- Carries the push of a pump's crosshead to its piston; 9,000 a year.
- Datum: the crosshead pin's axis, forward positive (mm).
- Crosshead: zinc, round this piece up to 26; its pin's pocket ends at 12.
- A Ø16 oil seal runs on it between 29 and 61.
- A 0.76 washer starts at 68.5, then a sleeve with a Ø10 bore, ending at 135.76.
- Valve parts with Ø6.1 bores follow up to 155.96. All this must be clamped and never work loose.
- Load: 3.4 kN toward the rear, entering at the sleeve's front end; the return pull is slight.
- Water at 69 bar comes through the valve parts' bores to the sleeve's front end and must not creep through underneath.
- Nothing may reach beyond 168.

Water, a running seal and 3.4 kN call for a smooth stainless bar, so I turn the rod from 304 and finish the 16 mm length finely for the oil seal.

The rear end starts at 15 mm, and the zinc is cast round it. The zinc also fills a 5 mm cross hole, so the rod can't pull out.

At 68.5 mm a shoulder takes the push from washer and sleeve. The stem inside the sleeve is 9.95 mm across and ends 0.5 mm short of the valve parts, so the nut clamps the sleeve and not the stem.

Two grooves, 7.6 mm across, hold 1.5 mm O-rings at 20% squeeze. The front one is 3 mm wide and has room for a PTFE ring behind the O-ring, against the 69 bar.

The tip is M6 with a 1.6 mm cross hole, for a slotted nut and split pin.

The part in OpenSCAD (millimetres):

```openscad
// Piston rod.

$fn = 96;

FLOAT = 2.5;
RUN = 0.05;  // play of a running or slip fit
M6 = 6;
ROD_D = 16;
ROD_START = 15;
ROD_SHOULDER = 68.5;
ROD_KEY_D = 5;
ROD_KEY_Z = 21.5;
STEM_D = 10;
STEM_GROOVE_D = 7.6;
STEM_GROOVES = [[74, 2], [127, 3]];
SLINGER_T = 0.76;
SLEEVE_L = 66.5;
DISC_T = 4;
PISTON_L = 9.5;
STAR_T = 3.5;
CONE_WASHER_T = 0.7;
CASTLE_H = 7.5;
CASTLE_BODY = 5;
COTTER_D = 1.6;
SLEEVE_Z = ROD_SHOULDER + SLINGER_T;
DISC_Z = SLEEVE_Z + SLEEVE_L;
PISTON_Z = DISC_Z + DISC_T;
STAR_Z = PISTON_Z + PISTON_L + FLOAT;
NUT_Z = STAR_Z + STAR_T + CONE_WASHER_T;
COTTER_Z = NUT_Z + CASTLE_BODY + 1.5;
ROD_END = NUT_Z + CASTLE_H + 2.5;
STEM_END = DISC_Z - 0.5;
eps = 0.01;

// Half the section of a round piece, from its corners as [diameter, height].
module outline(corners) {
    polygon([for (c = corners) [c[0] / 2, c[1]]]);
}

module piston_rod() {
    stem = STEM_D - RUN;
    difference() {
        rotate_extrude()
            outline([
                [0, ROD_START], [ROD_D - 4, ROD_START], [ROD_D, ROD_START + 2],
                [ROD_D, ROD_SHOULDER - 2], [ROD_D - 1.5, ROD_SHOULDER],
                [stem, ROD_SHOULDER], [stem, STEM_END - 1.5], [stem - 1, STEM_END],
                [M6, STEM_END], [M6, ROD_END - 0.7], [M6 - 1.4, ROD_END], [0, ROD_END]
            ]);

        for (g = STEM_GROOVES)
            translate([0, 0, g[0]])
                linear_extrude(g[1])
                    difference() {
                        circle(d = ROD_D);
                        circle(d = STEM_GROOVE_D);
                    }

        for (k = [[ROD_KEY_D, ROD_KEY_Z], [COTTER_D, COTTER_Z]])
            translate([0, 0, k[1]])
                rotate([90, 0, 0])
                    cylinder(d = k[0], h = ROD_D + 2 * eps, center = true);
    }
}

piston_rod();
```
